Design the tyre for the small rear wheel of a robotic mower. The wheel both drives and steers, often swivelling on the spot, and on a 30 degree bank it carries about 60 N, half the load.

The tyre sits on a plain aluminium hub motor, 76 mm in diameter and 40 mm wide, with no lip or key. The motor's axle runs 48 mm above the ground, and the tyre has to keep it there. A guard for the motor's lead passes close by: stay inside radius 51 mm, and within 21 mm of the wheel's middle plane on each side. Peak torque is 3.8 N m. It works outdoors all season in wet grass and grit. We need 30,000 a year.

With a smooth drum and no key, the bond has to carry the torque. 3.8 N m at 38 mm radius is 100 N, spread over 9,500 mm² of cylinder: about 0.01 MPa, which is very little for an adhesive. So the bore stays plain, the full 40 mm wide.

The band is 6.5 mm thick, and lugs bring the radius to 48 mm at the middle. There are 14 on each side, set half a pitch apart so that one side's lugs fall between the other's. They stand 3.5 mm high out to 12 mm from the middle plane, then fall to 1.7 mm where they end, 2 mm short of each edge. That leaves a rounded profile, which scrubs the turf less when the wheel swivels than a square one would.

The same taper suits the mould. Every lug shrinks away from the middle plane, so a shut mould that parts there presses the tyre without slides. EPDM stands the weather. It takes glue badly as moulded, though, so the bore must be roughened, wiped clean of release agent and primed to suit the adhesive before the tyre is bonded on.

CAD program (build123d, mm):

```python
"""Rear tyre."""

import math
from build123d import *

SIDES = (-1, 1)
REAR_R = 48
REAR_W = 40
HUB_MOTOR_R = 38


def outline(corners, radius=0, z=0, inset=0):
    """A flat face at height z: the polygon with rounded corners, drawn in by inset."""
    p = [Vector(x, y, z) for x, y in corners]
    if sum(a.cross(b).Z for a, b in zip(p, p[1:] + p[:1])) < 0:
        p.reverse()
    arcs = []
    for a, b, c in zip(p[-1:] + p[:-1], p, p[1:] + p[:1]):
        u, v = (b - a).normalized(), (c - b).normalized()
        m, n = Vector(-u.Y, u.X), Vector(-v.Y, v.X)
        mitre, turn = (m + n) / (1 + m.dot(n)), math.copysign(1, u.cross(v).Z)
        if radius:
            r = max(radius - turn * inset, 0.4)
            centre = b + mitre * (inset + turn * r)
            arcs.append([centre - w.normalized() * turn * r for w in (m, mitre, n)])
        else:
            arcs.append([b + mitre * inset])
    edges = []
    for arc, following in zip(arcs, arcs[1:] + arcs[:1]):
        if radius:
            edges.append(Edge.make_three_point_arc(*arc))
        edges.append(Edge.make_line(arc[-1], following[0]))
    return Face(Wire(edges))


def ruled(*faces):
    return Solid.make_loft([f.outer_wire() for f in faces], ruled=True)


def turned(profile):
    """A profile (r, z) revolved about z."""
    return Solid.revolve(Plane.XZ * outline(profile), 360, Axis.Z)


half, tread = REAR_W / 2, REAR_R - 3.5
with BuildPart() as tyre:
    add(turned([(HUB_MOTOR_R, -half), (tread - 3, -half), (tread - 0.4, -half + 4), (tread, 0), (tread - 0.4, half - 4), (tread - 3, half), (HUB_MOTOR_R, half)]))
    for s in SIDES:
        lug = ruled(*(outline([(tread - 3.5, -w), (tip, -w + 0.8), (tip, w - 0.8), (tread - 3.5, w)], 0, s * z) for z, tip, w in ((0, REAR_R, 4), (12, REAR_R - 0.3, 3.7), (half - 2, REAR_R - 3.5, 3.4))))
        add([Rot(0, 0, (k + (s > 0) / 2) * 360 / 14) * lug for k in range(14)])

result = tyre.part
```
